This is the first and fastest gear behind the motor of a micro servo, turning at about 5,500 rpm on a fixed 1.0 mm steel pin. It stands on a 2.4 mm pad, which is the datum; the deck round the pad lies 0.2 mm lower and has a groove 0.2 mm deep at 2.4 mm radius. The motor's pinion, 5.6 mm away, has 9 teeth of module 0.2, shifted out by 0.4 modules, and spans -0.2 to 1.8 mm. It brings 1.33 mN m at stall. On the other side, 6.0 mm away, the gear drives a 47-tooth wheel of module 0.2, shifted in by 0.2 modules, between 1.1 and 2.1 mm. A 2.0 mm shaft foot stands on that same axis. The next gear on the pin rests at 2.4 mm. Production is 300,000 a year, and the case is greased.

Centres and modules give the teeth: 47 on the wheel and 13 on the pinion, moulded as one piece in acetal, which runs on greased steel without a bush.

Loads are small, about 1.5 N at the wheel, so the wheel is only 0.8 mm thick. That leaves 0.3 mm below the neighbouring wheel. Its 9.6 mm diameter passes the shaft foot by 0.2 mm. The pinion is 1.6 mm high, and its upper tooth ends are bevelled so that the next wheel slides down into mesh. Between its roots and the 1.04 mm bore 0.6 mm of material remains.

Three gates round the axis fill the thin wheel evenly and help to keep it round. They are sunk 0.2 mm into the underside. With the gap and the groove below, a torn stub has 0.6 mm of room before it rubs.

The model, in build123d:

```python
"""Gear 1."""

from math import acos, cos, degrees, pi, radians, sin, tan
from build123d import *

ROOT_R = 0.25
DRAFT = 0.6
LEAD_IN = 0.3
MESHES = [(0.2, 9, 47), (0.2, 13, 47), (0.25, 12, 36), (0.3, 10, 30)]
SHIFTS = [0.4, 0.2, 0.15, 0.15]  # each pinion is shifted out and its wheel in, until their teeth are equally strong
TIP_DIAMETERS = [(2.35, 9.6), (3.1, 9.65), (3.5, 9.35), (3.65, 9.4)]  # the moulded pinions keep a rim of 1.2 tooth depths round their bores
PRESSURE_ANGLE, TIP_CLEARANCE, BACKLASH = 20, 0.22, 0.03  # the clearance is in modules
PINION, WHEEL = 0, 1
CENTRES = [m * (small + large) / 2 for m, small, large in MESHES]
WHEEL_FACES = [0.8, 1.0, 2.0, 4.1]
END_FLOAT, SLIP = 0.15, 0.1
RUNNING_PLAY = 0.04  # bores are moulded on ground core pins
GEAR_1_Z = 16.0
GEAR_2_Z = GEAR_1_Z + WHEEL_FACES[0] + 2 * END_FLOAT  # the wheels pass each other by twice the end float
GEAR_3_Z = GEAR_2_Z + WHEEL_FACES[1] + 2 * END_FLOAT
WEB = 1.0
WEB_HUB_D = 4.0
WEB_RIM_D = 6.8
GEAR_GATES, GEAR_GATE_R, GEAR_DIMPLE_D, GEAR_DIMPLE_H = 3, 2.4, 1.3, 0.2  # gates in a ring, sunk in each gear's underside so that their stubs clear what lies below
PIN_D = 1.0
ON_BASE = (Align.CENTER, Align.CENTER, Align.MIN)


def level(z):
    return Plane.XY.offset(z)


def hanging(profile, z, depth, taper=DRAFT):
    """A profile extruded down from this height, with draft."""
    return Location((0, 0, z), (180, 0, 0)) * extrude(profile, depth, dir=(0, 0, 1), taper=taper, mode=Mode.PRIVATE)


def edges_at(builder, z):
    """The edges that lie level at this height."""
    return builder.edges().filter_by(lambda e: abs(e.bounding_box().min.Z - z) + e.bounding_box().size.Z < 1e-3)


def led_in_hole(d, depth, angle=90, lead=LEAD_IN):
    """A hole with a lead-in of this depth and cone angle at its mouth."""
    return CounterSinkHole(d / 2, d / 2 + lead * tan(radians(angle / 2)), depth, angle)


def from_below(z):
    return Locations(Location((0, 0, z), (180, 0, 0)))


def polar(radius, angle):
    return Vector(radius, 0).rotate(Axis.Z, angle)


def tip_radius(mesh, gear):
    return TIP_DIAMETERS[mesh][gear] / 2


def root_radius(mesh, gear):
    return CENTRES[mesh] - tip_radius(mesh, 1 - gear) - TIP_CLEARANCE * MESHES[mesh][0]


def gear_outline(mesh, gear):
    """Involute spur teeth of a mesh's PINION or WHEEL, the first on +x; each root is one full radius."""
    module, teeth, shift = MESHES[mesh][0], MESHES[mesh][1 + gear], SHIFTS[mesh] * (1 if gear == PINION else -1)
    alpha, pitch = radians(PRESSURE_ANGLE), 360 / teeth
    base, root, tip = module * teeth / 2 * cos(alpha), root_radius(mesh, gear), tip_radius(mesh, gear)
    at_base = (pi / 2 + 2 * shift * tan(alpha) - BACKLASH / module / 2) / teeth + tan(alpha) - alpha

    def half_tooth(r):
        return at_base - tan(acos(base / r)) + acos(base / r)

    start = max(base, root)
    for _ in range(10):  # the flank starts where the root's radius runs into it
        half_gap = pi / teeth - half_tooth(start)
        slant = half_gap + acos(base / start)
        start = max(base, (root + start * sin(half_gap) * (1 - sin(slant)) / cos(slant)) / cos(half_gap))
    flank = [(r, degrees(half_tooth(r))) for r in (start + (tip - start) * t for t in (0, 0.1, 0.35, 0.65, 1))]
    foot, crest = flank[0][1], flank[-1][1]
    with BuildSketch() as outline:
        with BuildLine():
            for a in (k * pitch for k in range(teeth)):
                Spline([polar(r, a - half) for r, half in flank])
                ThreePointArc(polar(tip, a - crest), polar(tip, a), polar(tip, a + crest))
                Spline([polar(r, a + half) for r, half in flank])
                ThreePointArc(polar(start, a + foot), polar(root, a + pitch / 2), polar(start, a + pitch - foot))
        make_face()
    return outline.sketch


def tooth_bevel(root, tip, z):
    """The section that is turned off the upper ends of teeth, so that their mates slide down into mesh."""
    inner, outer = root - SLIP / 2, tip + SLIP / 2
    with BuildSketch(Plane.XZ) as bevel:
        Polygon((inner, z), (outer, z - LEAD_IN), (outer, z), align=None)
    return bevel.sketch


def gear_gate_places():
    return PolarLocations(GEAR_GATE_R, GEAR_GATES)


mesh = 0
height = GEAR_3_Z - GEAR_1_Z
shaft = PIN_D
mouth_angle = 90

face = WHEEL_FACES[mesh]
with BuildPart() as gear:
    extrude(gear_outline(mesh, WHEEL), face)
    if face > WEB:
        with BuildSketch(mode=Mode.PRIVATE) as dish:
            Circle(WEB_RIM_D / 2)
            Circle(WEB_HUB_D / 2, mode=Mode.SUBTRACT)
        add(hanging(dish.sketch, face, face - WEB, taper=10), mode=Mode.SUBTRACT)
        fillet(edges_at(gear, WEB), ROOT_R)
    with gear_gate_places():
        Cylinder(GEAR_DIMPLE_D / 2, GEAR_DIMPLE_H, align=ON_BASE, mode=Mode.SUBTRACT)
    extrude(level(face) * gear_outline(mesh + 1, PINION), height - face)
    revolve(tooth_bevel(root_radius(mesh + 1, PINION), tip_radius(mesh + 1, PINION), height), Axis.Z, mode=Mode.SUBTRACT)
    with from_below(0):
        led_in_hole(shaft + RUNNING_PLAY, height, mouth_angle)

result = gear.part
```
